The front end of a laboratory robot's arm is a flat metal face with four screw heads in it, and it is what the customer sees first. Design the piece that hides them.

The face is 186 mm wide and 146 mm high, with 14 mm corner radii. A 36 mm wide stem continues downward from it, centred 24 mm right of the face's middle and blended in with 36 mm radii. The screw heads are flush, 11 mm across, at 72 mm either side of the middle, 61 and 123 mm above the lower edge. A clear shield stands 27 mm in front of the face, and the arm slides sideways behind it at 500 mm/s. Hands touch the edges during cleaning. Our deburring barrel takes parts up to 300 mm. We build 300 a year.

With the heads flush, a flat plate can lie directly on the face, so this is 1.5 mm 5052 sheet, cut by laser, tumbled and powder-coated white. It takes up little of the 27 mm to the shield.

The outline follows the face but stays 1.7 mm inside it: 182.6 × 142.6 mm with 12.3 mm corners. The rim that shows means a plate set a millimetre off still does not overhang, and no edge sticks out to catch a cloth. The outermost screw heads end about 78 mm from the middle, well inside the plate's 91 mm.

A tapered tongue runs down over the stem, 24 mm right of the middle, and ends in a round tip about 42 mm below the plate's lower edge. Overall the piece is about 184 mm high, so it fits the barrel, which breaks all its edges at once. It has no holes: glue on its back, kept clear of the screw heads, holds it to the face.

The model, in build123d:

```python
"""Nose plate, drawn where it sits on the arm.

x runs to the right from the stem's middle, so the face's middle is at x = -24. z runs up, and the face's lower edge is at z = 697.
The face lies at y = -230, and the plate in front of it, toward -y.
"""

import math
from build123d import *

SHEET = 1.5
CARRIAGE_Y = (152, 216)
ARM_MID = -24
BEAM_Y = (-220, CARRIAGE_Y[0])
ARM_COVER_R = 14
TIE_Y = (-230, BEAM_Y[0])
NOSE_W = 186
NOSE_Z = (697, 843)
NOSE_RIM, NOSE_TIP = 1.7, 645
LEFT, RIGHT, FRONT, BACK, DOWN, UP = (Vector(v) for v in ((-1, 0, 0), (1, 0, 0), (0, -1, 0), (0, 1, 0), (0, 0, -1), (0, 0, 1)))
AXES = {"x": (Plane.YZ, RIGHT), "y": (Plane.XZ, BACK), "z": (Plane.XY, UP)}


def both(half, about=0):
    return (about - half, about + half)


def outline(*corners):
    """A closed sketch through corners (u, v), or (u, v, radius) where they are round."""
    with BuildSketch(mode=Mode.PRIVATE) as sketch:
        with BuildLine():
            ends = []
            for before, corner, after in zip(corners[-1:] + corners[:-1], corners, corners[1:] + corners[:1]):
                at, radius = Vector(corner[:2]), corner[2] if len(corner) > 2 else 0
                back, on = (Vector(before[:2]) - at).normalized(), (Vector(after[:2]) - at).normalized()
                reach = radius / math.tan(math.radians(back.get_angle(on)) / 2)
                ends.append((at + back * reach, at + on * reach))
                if radius:
                    TangentArc(*ends[-1], tangent=-back)
            for (_, start), (end, _) in zip(ends, ends[1:] + ends[:1]):
                if (end - start).length > 1e-6:
                    Line(start, end)
        make_face()
    return sketch.face()


def mirrored(*corners, about=0):
    """The corners, followed by their mirror images in u."""
    return (*corners, *((2 * about - c[0], *c[1:]) for c in reversed(corners) if c[0] != about))


def prism(axis, span, *sketches, mode=Mode.ADD):
    """Extrudes sketches over a span of one axis; they are drawn on the other two, in the order x, y, z."""
    plane, way = AXES[axis]
    return extrude([Pos(way * span[0]) * (plane * sketch) for sketch in sketches], span[1] - span[0], way, mode=mode)


def nose_outline(inset, *stem):
    """The end of the arm, over a stem that is centred on x = 0."""
    (left, right), (low, top), radius = both(NOSE_W / 2 - inset, ARM_MID), (NOSE_Z[0] + inset, NOSE_Z[1] - inset), ARM_COVER_R - inset
    corners = mirrored(*stem)
    return outline(*corners[: len(stem)], (right, low, radius), (right, top, radius), (left, top, radius), (left, low, radius), *corners[len(stem) :])


with BuildPart() as plate:
    prism("y", (TIE_Y[0] - SHEET, TIE_Y[0]), nose_outline(NOSE_RIM, (0, NOSE_TIP, 4), (14, NOSE_Z[0] + NOSE_RIM, 40)))

result = plate.part
```
